A folding drone arm is locked open by an over-centre latch, worked by a gloved hand. Design the lever. Datum: its pivot, x toward the link pin, latch shut.

1. Pivot: a journal of 13.95 mm, with a collar on one side, 10.1 mm from the links' middle plane.
2. Link pin: 6 mm, at x 95. Two links, each 3 mm thick with ends 14 mm wide, run back from it, their inner faces 10.4 mm apart.
3. The links push the pin away from the pivot with 1.6 kN.
4. The links' other ends hold the arm's ear, 10 mm thick and 16 mm across, centred at (22, 2.3). The lever must span the ear and stop on its crown at y 10.5.
5. A 5 mm lock pin passes links and lever at (81.0, 0.4), only when shut.
6. The latch needs some spring in it.
7. Rain and detergent; 1,200 a year.

The ear lies on the straight line between pivot and link pin, so the lever must go round it. I make that detour the spring: a bowed back 20 mm wide and 7 to 8 mm deep, whose underside at y 10.5 lands on the ear.

The pull runs about 14 mm from the middle of the back. That is 1.6 kN × 14 mm = 22 N m, roughly 145 MPa with the direct pull. 7075-T6, with about 500 MPa at yield, flexes there and keeps a reserve if the latch is set too tight.

Beyond the ear the lever narrows to a 10 mm tongue, so the links lie beside it within the 20 mm width. A 5.2 mm hole in the tongue meets the lock pin. The tip runs on to x 133 as a finger grip. The profile and bores are milled from one side; the two tongue steps follow. Bare 7075-T6 would pit in rain and detergent, so the lever is anodised last.

The part in CadQuery (millimetres):

```python
"""Latch lever."""

from math import atan2, cos, degrees, radians, sin, sqrt
import cadquery as cq

LATCH_X, LATCH_Y, LEVER_L, LINK_L, PAST_CENTRE = 40, 55, 95, 73, 6
LEVER_BOSS_R = 10.5
EAR_X = LATCH_X + LEVER_L * cos(radians(PAST_CENTRE)) - sqrt(LINK_L**2 - (LEVER_L * sin(radians(PAST_CENTRE))) ** 2)
EAR_R = 8
EAR_T = 10
LEVER_H = 20
LEVER_BORE = 14
LINK_R = 7
LATCH_PIN_D = 6
LOCK_X = LINK_L - 14
LOCK_HOLE = 5.2


def rounded_outline(corners):
    """A sketch through (x, y) or (x, y, radius) corners."""
    points = [c[:2] for c in corners]
    sketch = cq.Sketch().polygon(points + points[:1])
    for c in corners:
        if len(c) > 2:
            corner = cq.selectors.NearestToPointSelector((c[0], c[1], 0))
            sketch = sketch.reset().vertices(corner).fillet(c[2])
    return sketch.reset()


LEVER = cq.Location((LATCH_X, LATCH_Y, 0), (0, 0, 1), -PAST_CENTRE)
KNUCKLE = (LEVER * cq.Location((LEVER_L, 0, 0))).toTuple()[0]
LINK = cq.Location((EAR_X, LATCH_Y, 0), (0, 0, 1), degrees(atan2(KNUCKLE[1] - LATCH_Y, KNUCKLE[0] - EAR_X)))
EAR_CROWN = EAR_X + 1.6  # where the ear's flat top ends
LEVER_STOP = (EAR_CROWN - LATCH_X) * sin(radians(PAST_CENTRE)) + EAR_R
LEVER_LOCK = (LEVER.inverse * LINK * cq.Location((LOCK_X, 0, 0))).toTuple()[0][:2]

tab, boss = LEVER_L - LINK_L + LOCK_X - LINK_R - 4, LEVER_BOSS_R
outline = rounded_outline([(-boss, -boss, boss - 0.5), (boss, -boss, boss - 0.5), (boss, LEVER_STOP, 4.2), (tab, LEVER_STOP, 4.2), (tab + 3, -7.5, 6), (LEVER_L + 8, -7.5, 6), (LEVER_L + 10, 9, 4.2),
                           (118, 5, 12), (133, 8, 1.5), (133, 12.5, 1.5), (119, 10, 8), (100, LEVER_STOP + 6, 20), (30, LEVER_STOP + 8, 60), (-boss, LEVER_STOP + 6, 15)])
lever = (
    cq.Workplane("XY", origin=(0, 0, -LEVER_H / 2))
    .placeSketch(outline)
    .extrude(LEVER_H)
    .faces(">Z")
    .workplane(origin=(0, 0, 0))
    .pushPoints([(0, 0)])
    .hole(LEVER_BORE)
    .pushPoints([(LEVER_L, 0)])
    .hole(LATCH_PIN_D)
    .pushPoints([LEVER_LOCK])
    .hole(LOCK_HOLE)
)

relief = rounded_outline([(tab - 10, LEVER_STOP), (LEVER_L + 4.5, LEVER_STOP, LINK_R), (LEVER_L + 19, -20), (tab - 10, -20)])
for z in (EAR_T / 2, -LEVER_H / 2):
    lever = lever.cut(
        cq.Workplane("XY", origin=(0, 0, z)).placeSketch(relief).extrude((LEVER_H - EAR_T) / 2)
    )

result = lever
```
